- Closes the top of a two-legged lifting mast, carries a strap idler underneath, and takes the stops on which the moving stage lands.
- Datum: mast centre, at its rear face; y runs forward.
- Legs: tubes 40 x 60 mm, middles at x = ±90, y = 0 to 60.
- A 4 mm plate, 140 mm wide, stands between the legs under this part at y = 47 to 51.
- Idler: two brackets at x = ±25, each held by two M6 screws from above at y = 5 and 29.
- Idler load: 1.4 kN down and 0.5 kN to the rear; 3.2 and 1.15 kN at the drive's peak.
- Stops: M12 screws at x = ±90, y = 30, about 400 N each.
- A coiled cord passes in front between the legs; its rear side is at y = 54.5.
- One per machine, 300 a year.

The strap's pull sets the thickness. The legs' inner faces are 140 mm apart and each idler bracket hangs 45 mm from one of them, so at peak the moment is 1,600 N x 45 mm = 72 N m. Across the M6 holes an 8 mm plate has about 42 x 8² / 6 = 446 mm³, which gives 161 MPa against 235, without counting the plate welded below.

It is laser-cut from S235 and welded on both legs. It is drilled and tapped only then, so the idler and the stops sit true to the finished mast. The M12 threads lie over the middle of each tube, so the plate spreads the landing load to all four of its walls.

The plate reaches 4 mm behind the mast, because the rear M6 holes would otherwise be close to the edge. At the front a bay, 132 mm wide and cut back to y = 51, lets the cord pass with 3.5 mm to spare.

The part in CadQuery (millimetres):

```python
"""Mast cap. Origin in the middle, 4 in front of its rear edge. The coiled cord runs in the bay at the front."""

import cadquery as cq

BLOCK_H = 30
MAST_X = 90
MAST_Y = 510
UPRIGHT_W, UPRIGHT_DEEP = 40, 60
MAST_INSIDE, MAST_OUTSIDE, MAST_FRONT = MAST_X - UPRIGHT_W / 2, MAST_X + UPRIGHT_W / 2, MAST_Y + UPRIGHT_DEEP
CAP_T = 8
BROW_T = 4
BROW_Y = 557
SEAT_T = 9
BUFFER_Y = 540
PULLEY_D = 50
EAR_T = 10
EAR_H = 32
EAR_HOLES = (-12, 12)
EAR_GAP = 40
EAR_X = (EAR_GAP + EAR_T) / 2
STAGE_Y = MAST_FRONT + SEAT_T + BLOCK_H  # rear face
FOOT_PULLEY_Y = STAGE_Y - EAR_H
IDLER_Y = FOOT_PULLEY_Y - PULLEY_D
CLEAR = {3: 3.4, 4: 4.5, 5: 5.5, 6: 6.6, 8: 9, 10: 11, 12: 12.5}
SIDES = (-1, 1)

BAY_Y = BROW_Y + BROW_T - MAST_Y

bay = (
    cq.Workplane("XY", origin=(0, BAY_Y, 0))
    .box(2 * (MAST_INSIDE - 4), UPRIGHT_DEEP - BAY_Y, CAP_T, centered=(True, False, False))
)

cap = (
    cq.Workplane("XY", origin=(0, -4, 0))
    .box(2 * MAST_OUTSIDE, UPRIGHT_DEEP + 4, CAP_T, centered=(True, False, False))
    .cut(bay)
    .edges("|Z")
    .fillet(3)
)
cap = (
    cap.faces(">Z")
    .workplane(origin=(0, 0, CAP_T))
    .pushPoints([(s * MAST_X, BUFFER_Y - MAST_Y) for s in SIDES])
    .hole(12)
)
cap = (
    cap.faces(">Z")
    .workplane(origin=(0, 0, CAP_T))
    .pushPoints([(s * EAR_X, IDLER_Y + e - MAST_Y) for s in SIDES for e in EAR_HOLES])
    .hole(CLEAR[6])
)

result = cap
```
